We need the lower jaw and its handle, as one lever, for a hand-squeezed hole punch. All positions are from the pivot axis in mm, jaw towards -x, seen from the front.

A soft anvil with a 3 mm stem and a 5.5 mm foot seats at (-45.3, 6.8). Its axis points 70° up from +x. The work must slide in at least 20 mm past the anvil's centre, along its face 4 mm above the seat. The lever turns on a 4.8 mm rivet between plates 13.9 apart, and a return coil 9 in diameter and 8.1 long sits inside it on the same rivet. When open, two lips 12 apart must catch its top edges at (11.1, 7.1). A latch pin with a 3 mm tail is riveted through the back wall at (20, 2.8).

The palm presses down with 300 N at 95 mm, and the anvil takes 635 N along its axis. Bare, damp hands; 100,000 a year.

A channel open downward suits every neighbour: its web seats the anvil and meets the palm, its walls carry the pivot, and the coil fits between them. I press it from 1.52 mm C45 sheet, 13.5 mm wide, which leaves 0.2 mm to each joint plate and 10.46 mm inside for the coil.

The handle is most stressed about 24 mm behind the pivot, where the channel is some 10 mm deep. There 300 N × 71 mm gives about 305 MPa. Mild steel has no margin at that, so the lever is hardened to 45 HRC, then nickel plated.

The jaw narrows to about 12 mm and its top slopes 20°, square to the anvil's axis. Behind the anvil the back dips before it rises to the joint, which gives about 23 mm of reach. The rounded top edges beside the pivot meet the stop lips. Holes are pierced after forming, so they stay in line. The grip has diamonds coined 0.2 mm deep.

The part in build123d (millimetres):

```python
"""Anvil lever."""

from functools import cache
from math import cos, radians, sin
from build123d import *

SHEET = 1.52
PIVOT_HOLE = 5
BEND_R = 2.5 * SHEET  # outside; the tightest that C45 takes
SWING = 23.5
GRIP_COUNT, GRIP_PITCH, GRIP_ROW, GRIP_DEPTH, DIAMOND = 10, 5.5, 1.9, 0.2, (2, 1.3)  # the diamonds end on the shoulder, where the die lets go
BEYOND = 110  # a channel runs on past its trim line
ANVIL_LEVER_W = 13.5
JAW_SLOPE, JAW_AHEAD, JAW_BEHIND, HANDLE_END_SLOPE = 20, 13, 11, 11
ANVIL_BACK = [(-30, 1.5), (-26, 1.5), (-18, 4), (-11, 6), (13, 8.8), (30, 8.5), (49, 5), (70, -1.5), (97, -12), (111, -16), (130, -20)]
ANVIL_EDGE = [(-52.5, 4), (-41, -3.5), (-33, -7.5), (-24, -9), (-8, -9), (3, -7), (13, -3.5), (24, -1.5), (40, -3), (58, -7.5), (88, -19),
              (109, -25), (116, -25.5), (122, -23.5), (128, -18)]
JAW_NOSE, NOSE_R = [(-53, 6.5), (-51, 10)], 2
ANVIL_ROWS = [(-60, 11.5, BEND_R, BEND_R), (-35, 12.5, BEND_R, BEND_R), (-29, 13, 3.3, 4.3), (-15, ANVIL_LEVER_W, 4.6, 6.5), (-9, ANVIL_LEVER_W, 5, 6.5),
              (0, ANVIL_LEVER_W, BEND_R, BEND_R), (135, ANVIL_LEVER_W, BEND_R, BEND_R)]
ANVIL_GRIP = (117, 4)
TURRET_REACH = 48.6
TURRET_ANGLE = 114
TIP_R = 23.7
ANVIL_HEAD = (7.5, 3.3)
ANVIL_NECK = (5.5, 0.7)
ANVIL_STEM = 3
LATCH_RIVET_HOLE = 3
LATCH_AT = (20, 2.8)


def polar(r, angle):
    return Vector(r * cos(radians(angle)), r * sin(radians(angle)))


def turned(point, angle):
    return Vector(point).rotate(Axis.Z, angle)


TURRET_AT = polar(TURRET_REACH, TURRET_ANGLE)
ANVIL_SEAT = turned(TURRET_AT, SWING) - polar(TIP_R + ANVIL_HEAD[1] + ANVIL_NECK[1], 90 - JAW_SLOPE)


def grip(back, start, rows, width):
    """The diamonds coined into a handle's back: from a length along it, in so many staggered rows to each side."""
    with BuildPart() as pit:
        for z, size in ((GRIP_DEPTH, 1.2), (-GRIP_DEPTH, 0.4)):
            with BuildSketch(Plane.XY.offset(z)):
                Polygon(*[(x * size * DIAMOND[0], y * size * DIAMOND[1]) for x, y in ((1, 0), (0, 1), (-1, 0), (0, -1))], align=None)
        loft(ruled=True)
    with BuildLine(Plane.ZY) as section:
        FilletPolyline((-width / 2, -width), (-width / 2, 0), (width / 2, 0), (width / 2, -width), radius=BEND_R)
    across, pits = section.wire(), []
    for row in range(-rows, rows + 1):
        v = 0.5 + row * GRIP_ROW / across.length
        spot = Plane(across @ v, x_dir=(1, 0, 0), z_dir=(across % v).cross(Vector(1, 0, 0))).location
        spots = [(start + (k + row % 2 / 2) * GRIP_PITCH) / back.length for k in range(GRIP_COUNT - row % 2)]
        pits += [Plane(back @ u, x_dir=back % u, z_dir=(0, 0, 1)).location * spot * pit.part for u in spots]
    return pits


def anvil_back():
    with BuildLine() as back:
        jaw = Line(ANVIL_SEAT - polar(JAW_AHEAD, -JAW_SLOPE), ANVIL_SEAT + polar(JAW_BEHIND, -JAW_SLOPE))
        Spline(jaw @ 1, *ANVIL_BACK, tangents=(jaw % 1, polar(1, -HANDLE_END_SLOPE)), tangent_scalars=(1, 1))
    return back.wire()


def anvil_row(x):
    a, b = next(pair for pair in zip(ANVIL_ROWS, ANVIL_ROWS[1:]) if x <= pair[1][0])
    return [u + (v - u) * (x - a[0]) / (b[0] - a[0]) for u, v in zip(a[1:], b[1:])]


@cache
def anvil_form(inset, stations=64):
    """The outside of the anvil lever's channel or, with an inset, its inside."""
    back = anvil_back()
    with BuildPart() as form:
        for k in range(stations + 1):
            top, way = back @ (k / stations), back % (k / stations)
            width, depth, breadth = anvil_row(top.X)
            y, wall, flat = top.Y - inset / way.X, width / 2 - inset, width / 2 - breadth
            crease = y - depth + inset * depth / breadth
            with BuildSketch(Plane.ZY.offset(-top.X)):
                with BuildLine():
                    Polyline((wall, crease), (wall, -BEYOND), (-wall, -BEYOND), (-wall, crease))
                    Line((-flat, y), (flat, y))
                    for side in (1, -1):
                        TangentArc((side * flat, y), (side * wall, crease), tangent=(side, 0))
                make_face()
        loft()
    return form.part


def anvil_grip():
    return grip(anvil_back(), *ANVIL_GRIP, ANVIL_LEVER_W)


with BuildPart() as lever:
    add(anvil_form(0))
    with BuildSketch() as side:
        with BuildLine():
            edge = Spline(*ANVIL_EDGE)
            nose = ThreePointArc(edge @ 0, *JAW_NOSE)
            Polyline(nose @ 1, (0, BEYOND), (ANVIL_EDGE[-1][0], BEYOND), edge @ 1)
        make_face()
        fillet(side.vertices().sort_by(Axis.X)[0], NOSE_R)
        Circle(PIVOT_HOLE / 2, mode=Mode.SUBTRACT)
    extrude(amount=ANVIL_LEVER_W, both=True, mode=Mode.INTERSECT)
    add(anvil_form(SHEET), mode=Mode.SUBTRACT)
    with BuildSketch(), Locations(LATCH_AT):
        Circle(LATCH_RIVET_HOLE / 2)
    extrude(amount=-ANVIL_LEVER_W, mode=Mode.SUBTRACT)
    with Locations(Plane(ANVIL_SEAT, z_dir=polar(1, 90 - JAW_SLOPE))):
        Hole(ANVIL_STEM / 2, 2 * SHEET)
    add(anvil_grip(), mode=Mode.SUBTRACT)

result = lever.part
```
